An underwater vehicle drops a steel weight to surface. We need the flooded pocket that holds weight and magnet and keeps the sea (2.0 MPa) out of the dry hull.

Datum: hull axis, measured downwards.

- Hull: outside radius 105; seat at 94 in a Ø76.4 recess; Ø52 bore through to 86. Four blind M4 threads at ±16 mm along the hull and ±28 across.
- Magnet: Ø40, from -12 to 8, with an M10×1 stud 14 mm long and a face O-ring of 30 mm bore.
- Weight: Ø42, from 8 to 101. It must fall freely.
- A turn-button swings under the weight on an M4 shoulder screw, 28.5 mm aft of the pocket's centre, on a face at 101.5.

Above the axis there is room to -30. It stays wet for days. Twenty a year.

Sea inside and air outside make this a small pressure vessel, round throughout, so it is turned from 6061-T6 bar and hard-anodised.

The bore is 44 mm, 1 mm clear of the weight all round. A 2.5 mm wall sees 2.0 × 22/2.5 = 18 MPa. The floor is 10 mm thick, takes the magnet's M10 thread and gives its O-ring a flat face.

At the hull the body swells to a 52 mm land with one groove for a 2 mm O-ring. The sea presses the cup inwards with 2.0 × π × 26² = 4.2 kN, so the flange seats on the hull and the four screws only hold it on deck. Their heads stand no higher than the rim.

The 76 mm flange tapers to 64 mm at its rim, to stay near the hull's round outline. The turn-button's thread goes through the flange, outside the seal, so it is no way in for water.

The model, in build123d:

```python
"""Weight cup."""

import math
from build123d import *

def corners(x, y):
    return [(-x, -y), (x, -y), (-x, y), (x, y)]


EDGE, LEAD = 0.3, 0.5  # broken edges and lead-in chamfers
GLANDS = {3.53: (2.8, 4.8), 2: (1.55, 2.65), 1.8: (1.4, 2.4), 1.5: (1.15, 2)}  # cord: depth and width of its groove
CUP_BORE_R, CUP_BODY_R, CUP_LAND_R, CUP_HEAD_R, CUP_FACE_R = 22, 24.5, 26, 38, 32
CUP_END, CUP_FLOOR, CUP_LAND_FROM, CUP_GROOVE, CUP_SEAT, CUP_EDGE, CUP_RIM = -22, -12, 84, 88.8, 94, 98, 101.5
CUP_SCREWS = corners(16, 28)
CUP_SCREW_SEAT_D = 7.6
CUP_GRIP = 3.5
KEEPER_AT = 28.5
CLEARANCE = {3: 3.4, 4: 4.5, 5: 5.5, 6: 6.6, 8: 9}
SINKING = (Align.CENTER, Align.CENTER, Align.MAX)
CUT, FLIP = Mode.SUBTRACT, Rot(180, 0, 0)


def at(places, z, turned=False):
    """Places (x, y) on the level z, looking up, or down if turned."""
    return [Pos(x, y, z) * FLIP if turned else Pos(x, y, z) for x, y in places]


ARC = "arc"


def glands(bore_r, cord, shoulder, way, starts):
    """O-ring grooves (root radius, from, to) in a spigot that seals in a bore."""
    depth, width = GLANDS[cord]
    return [(bore_r - depth, *sorted((shoulder + way * z, shoulder + way * (z + width)))) for z in starts]


CUP_OUTSIDE = [
    (CUP_BODY_R - 1, CUP_END), (CUP_BODY_R, CUP_END + 1), (CUP_BODY_R, CUP_LAND_FROM), (CUP_LAND_R - LEAD, CUP_LAND_FROM), (CUP_LAND_R - 0.03, CUP_LAND_FROM + 2),
    (CUP_LAND_R - 0.03, CUP_SEAT), (CUP_HEAD_R - EDGE, CUP_SEAT), (CUP_HEAD_R, CUP_SEAT + EDGE), (CUP_HEAD_R, CUP_EDGE), (CUP_FACE_R, CUP_RIM)]
CUP_INSIDE = [(5, CUP_END), (5, CUP_FLOOR), (CUP_BORE_R, CUP_FLOOR), (CUP_BORE_R, CUP_RIM - 1), (CUP_BORE_R + 1, CUP_RIM)]
CUP_GLANDS = glands(CUP_LAND_R, 2, CUP_GROOVE, 1, [0])


def half_section(outside, inside=()):
    """The section to revolve about z. Where the inside is blind or missing, it closes on the axis."""
    points = [*outside, *inside[::-1]] if inside else [*outside, (0, outside[-1][1])]
    if points[-1][0] == 0:
        points.append((0, outside[0][1]))
    points.append(points[0])
    with BuildSketch(Plane.XZ) as section:
        with BuildLine():
            for k, (start, end) in enumerate(zip(points, points[1:])):
                if ARC in end:
                    ThreePointArc(start, end[:2], points[k + 2])
                elif ARC not in start and math.dist(start, end) > 1e-6:
                    Line(start, end)
        make_face()
    return section.sketch


def groove_sections(grooves, depth=4):
    """Sections of grooves (root radius, from, to); a negative depth opens them toward the axis."""
    with BuildSketch(Plane.XZ) as sections:
        for root, z0, z1 in grooves:
            with Locations((root + depth / 2, (z0 + z1) / 2)):
                Rectangle(abs(depth), z1 - z0)
    return sections.sketch


def drill(d, depth):
    """A hole that sinks from each current place."""
    Cylinder(d / 2, depth, align=SINKING, mode=CUT)


with BuildPart() as cup:
    revolve(half_section(CUP_OUTSIDE, CUP_INSIDE), Axis.Z)
    revolve(groove_sections(CUP_GLANDS), Axis.Z, mode=CUT)
    with Locations(at(CUP_SCREWS, CUP_RIM)):
        drill(CUP_SCREW_SEAT_D, CUP_RIM - CUP_SEAT - CUP_GRIP)
        drill(CLEARANCE[4], CUP_RIM - CUP_SEAT)
    with Locations((KEEPER_AT, 0, CUP_RIM)):
        drill(4, CUP_RIM - CUP_SEAT)

result = cup.part
```
